- Holds stator and bearings of a flooded thruster motor in the centre of its duct. Datum: shaft axis, z from the middle of the duct's length toward the inlet.
- Duct: four notches 90° apart, 6.2 mm wide, floor at radius 44.3, open above z 13; M2.5 screws enter radially at z 18.
- Stator: bore 13.06, z −12.5 to 11.5, windings to z 14. The magnets clear it by 0.4. They and the propeller's hub, 41 across, turn close under the base, up to z 12.
- Two sleeve bearings, 8 outside and 6 long, with flanges outward at z −13 and 18.5.
- Shaft collar: 12 across, z 19.6 to 25.6, its set screw at z 22.6. It must stay in line when the shaft is drawn.
- Controller pod: 41 across, seated at z 28, with a 36.4 mm spigot down to z 27 and two 2.9 mm screws 29 apart. Three motor leads pass up to it; its 5 mm cable leaves over one notch at z 36.5 and needs holding.
- 64 N thrust, 0.67 N m; sandy sea water. 1,800 yearly.

The 0.4 mm magnet gap sets the method. The base is moulded in glass-filled PBT, which is stiff and takes up little water; stator seat and bearing bore are then cut in one set-up, so they share an axis.

A 13 mm tube carries the stator outside and the sleeves inside, with a shoulder at z 11.5 as the stator's stop. A 2.5 mm web joins it to a 41 mm rim, and four tapered arms run out to lugs with M2.5 threads. Each arm takes 16 N of thrust over about 24 mm. On a root roughly 3 × 14 mm that is 4 MPa. The torque puts 3.8 N sideways on each lug, which bends the root across its 3 mm and adds about 4 MPa. The sum of 8 MPa is small for a plastic that breaks above 100.

Above the upper bearing a 13 mm well keeps the collar in line and the leads off it. A 4 mm side hole admits the key to its set screw. Three 2 mm holes pass the leads, and two 4 mm holes flood the space.

Bosses in the rim take the pod's screws. A post on one arm rises to the cable, which is tied to it.

The part in build123d (millimetres):

```python
"""Motor base."""

import functools
import math
from build123d import *

PILOT = {2.2: 1.7, 2.9: 2.3}  # holes for thread-forming screws
LEAD_IN = 0.3
POD_R = 20.5
POD_BORE_R = 18.3
DRAFT, ROOT_R = 0.7, 0.6
LUG_W = 6
LUG_L = 8.5
ARM_SEAT_R = 44.3
ARM_SCREW_Z = 18
ARM_TOP = 23
ARM_HALF = 1.9
ARM_ANGLES = (0, 90, 180, 270)
LUG_TAP_DEPTH = 6.4
BASE_Z0, BASE_Z1, WEB_Z0, WEB_Z1 = 13, 28, 15, 17.5  # motor base
SPINDLE_Z0, SPINDLE_Z1, SPINDLE_D, STATOR_STOP_R = -13, 18.5, 13, 7.4  # bearing tube
BUSH_D = 8
BUSH_FLANGE = 1
STATOR_Z1 = 11.5
END_PLAY = 0.1
COLLAR_L = 6
COLLAR_ANGLE = -60
KEY_HOLE_D = 4
WELL_BORE_R, WELL_R, WELL_Z = 6.5, 8.3, 26  # a well keeps the collar in line when the shaft is out, and the leads off it
CASE_Z0 = 27
NOSE_SCREW_Y = 14.5
POD_BOSS_D, POD_BOSS_RUN, POD_HOLE, NOSE_SCREW_FREE = 6.4, 8, 3.2, 3
CABLE_D = 5
CABLE_Z = 36.5
CABLE_POST_X = (30.5, 38)
CABLE_POST_W = 4
PHASE_ANGLES = (140, 180, 220)
COIL_LEAD_R = 12
PHASE_HOLE, FLOOD_HOLE, FLOOD_R, FLOOD_ANGLES = 2, 4, 13, (155, 205)
POD_BOSSES = [(0, s * (NOSE_SCREW_Y + POD_BOSS_RUN / 2)) for s in (1, -1)]
COLLAR_Z = SPINDLE_Z1 + BUSH_FLANGE + END_PLAY
BASED = (Align.CENTER, Align.CENTER, Align.MIN)
CUT = Mode.SUBTRACT


def polar(r, angle, z=0):
    return Vector(r * math.cos(math.radians(angle)), r * math.sin(math.radians(angle)), z)


def outline(points, plane=Plane.XZ, rounded=()):
    """A closed polygon as a sketch; on XZ it is the half section (radius, height) of a round piece. The rounded corners get a moulding's root radius."""
    with BuildSketch(plane) as sketch:
        with BuildLine():
            Polyline(*points, close=True)
        make_face()
        for corner in rounded:
            fillet(sketch.vertices().sort_by_distance(corner)[0], ROOT_R)
    return sketch.sketch


def rod(d, start, length, way=(0, 0, 1), mode=Mode.ADD):
    with Locations(Plane(origin=start, z_dir=way)):
        Cylinder(d / 2, length, align=BASED, mode=mode)


def hole(d, start, depth, way=(0, 0, -1)):
    rod(d, start, depth, way, CUT)


def tapped(d, start, depth, way=(0, 0, -1)):
    """A blind thread, and its tap drill running on for two pitches to a point."""
    pitch = {2: 0.4, 2.5: 0.45, 3: 0.5, 4: 0.7, 5: 0.8}[d]
    core = d - pitch
    hole(d, start, depth, way)
    hole(core, start, depth + 2 * pitch, way)
    with Locations(Plane(origin=Vector(start) + Vector(way).normalized() * (depth + 2 * pitch), z_dir=way)):
        Cone(core / 2, 0, 0.3 * core, align=BASED, mode=CUT)


def sink(d, head, start, way=(0, 0, -1)):
    """A 90 degree countersink."""
    with Locations(Plane(origin=start, z_dir=way)):
        Cone(head / 2, d / 2, (head - d) / 2, align=BASED, mode=CUT)


def peg(d, at, height, taper=DRAFT, mode=Mode.ADD):
    """A drafted boss or core pin standing on at; a negative height hangs down from it."""
    with Locations(Plane(origin=at, z_dir=(0, 0, math.copysign(1, height)))):
        Cone(d / 2, d / 2 - abs(height) * math.tan(math.radians(taper)), abs(height), align=BASED, mode=mode)


def lug_plan(seat_r, z, angles, grow=0):
    with BuildSketch(Plane.XY.offset(z)) as sketch:
        for angle in angles:
            with Locations(polar(seat_r - LUG_L / 2, angle)):
                Rectangle(LUG_L, LUG_W + grow, rotation=angle)
    return sketch.sketch


def strut(angle, rows):
    """Sections of a drafted radial strut: radius, height of its broad and its narrow edge, and their half widths."""
    return [outline([(-broad, z0), (broad, z0), (narrow, z1), (-narrow, z1)], Plane(origin=polar(r, angle), x_dir=polar(1, angle + 90), z_dir=polar(1, angle))) for r, z0, z1, broad, narrow in rows]


BASE_SECTION = [(BUSH_D / 2, SPINDLE_Z0), (SPINDLE_D / 2 - LEAD_IN, SPINDLE_Z0), (SPINDLE_D / 2, SPINDLE_Z0 + LEAD_IN), (SPINDLE_D / 2, STATOR_Z1), (STATOR_STOP_R, STATOR_Z1), (STATOR_STOP_R + 0.2, WEB_Z0), (POD_BORE_R - 0.1, WEB_Z0), (POD_BORE_R, BASE_Z0),
                (POD_R, BASE_Z0), (POD_R - 0.3, BASE_Z1), (POD_BORE_R, BASE_Z1), (POD_BORE_R - 0.2, WEB_Z1), (WELL_R, WEB_Z1), (WELL_R - 0.1, WELL_Z), (WELL_BORE_R + 0.1, WELL_Z), (WELL_BORE_R, SPINDLE_Z1), (BUSH_D / 2, SPINDLE_Z1)]


def pod_bosses(z0, z1):
    """The two bosses for the pod's screws, each run out into the rim."""
    with BuildPart() as part:
        with BuildSketch(Plane.XY.offset(z0)):
            with Locations(*POD_BOSSES):
                SlotCenterToCenter(POD_BOSS_RUN, POD_BOSS_D, rotation=90)
        extrude(amount=z1 - z0, taper=DRAFT)
        rod(2 * POD_BORE_R + 1.5, (0, 0, z0), z1 - z0, mode=Mode.INTERSECT)
    return part.part


@functools.cache
def base_moulding():
    """Carries stator and bearings on four arms; water floods it through the web."""
    with BuildPart() as part:
        revolve(outline(BASE_SECTION, rounded=[(r, z) for r, z in BASE_SECTION if z in (WEB_Z0, WEB_Z1)]), Axis.Z)
        add(pod_bosses(WEB_Z1, CASE_Z0))
        for angle in ARM_ANGLES:
            loft(strut(angle, [(POD_R - 1, BASE_Z0, CASE_Z0, ARM_HALF, 1.1), (ARM_SEAT_R - LUG_L + 1, BASE_Z0, ARM_TOP - 0.3, ARM_HALF, 1.4)]), ruled=True)
        extrude(lug_plan(ARM_SEAT_R, BASE_Z0, ARM_ANGLES), amount=ARM_TOP - BASE_Z0, taper=DRAFT)
        with BuildSketch(Plane.XY.offset(BASE_Z0)):
            with Locations((sum(CABLE_POST_X) / 2, 0)):
                RectangleRounded(CABLE_POST_X[1] - CABLE_POST_X[0], CABLE_POST_W, 1)
        extrude(amount=CABLE_Z - CABLE_D / 2 - BASE_Z0, taper=DRAFT)
        for y in (-NOSE_SCREW_Y, NOSE_SCREW_Y):
            peg(PILOT[2.9] + 0.1, (0, y, CASE_Z0 - NOSE_SCREW_FREE), WEB_Z0 + NOSE_SCREW_FREE - CASE_Z0, mode=CUT)
            peg(POD_HOLE, (0, y, CASE_Z0), -NOSE_SCREW_FREE, mode=CUT)
        for angle in PHASE_ANGLES:
            hole(PHASE_HOLE, polar(COIL_LEAD_R, angle - 180, WEB_Z1), WEB_Z1 - WEB_Z0)
        for angle in FLOOD_ANGLES:
            hole(FLOOD_HOLE, polar(FLOOD_R, angle, WEB_Z1), WEB_Z1 - WEB_Z0)
    return part.part


with BuildPart() as part:
    add(base_moulding())
    for angle in ARM_ANGLES:
        tapped(2.5, polar(ARM_SEAT_R, angle, ARM_SCREW_Z), LUG_TAP_DEPTH, polar(-1, angle))
    sink(BUSH_D, BUSH_D + 2 * LEAD_IN, (0, 0, SPINDLE_Z1))
    sink(BUSH_D, BUSH_D + 2 * LEAD_IN, (0, 0, SPINDLE_Z0), (0, 0, 1))
    hole(KEY_HOLE_D, polar(POD_R + 1, COLLAR_ANGLE, COLLAR_Z + COLLAR_L / 2), POD_R + 2 - WELL_BORE_R, polar(-1, COLLAR_ANGLE))  # key hole for the collar

result = part.part
```
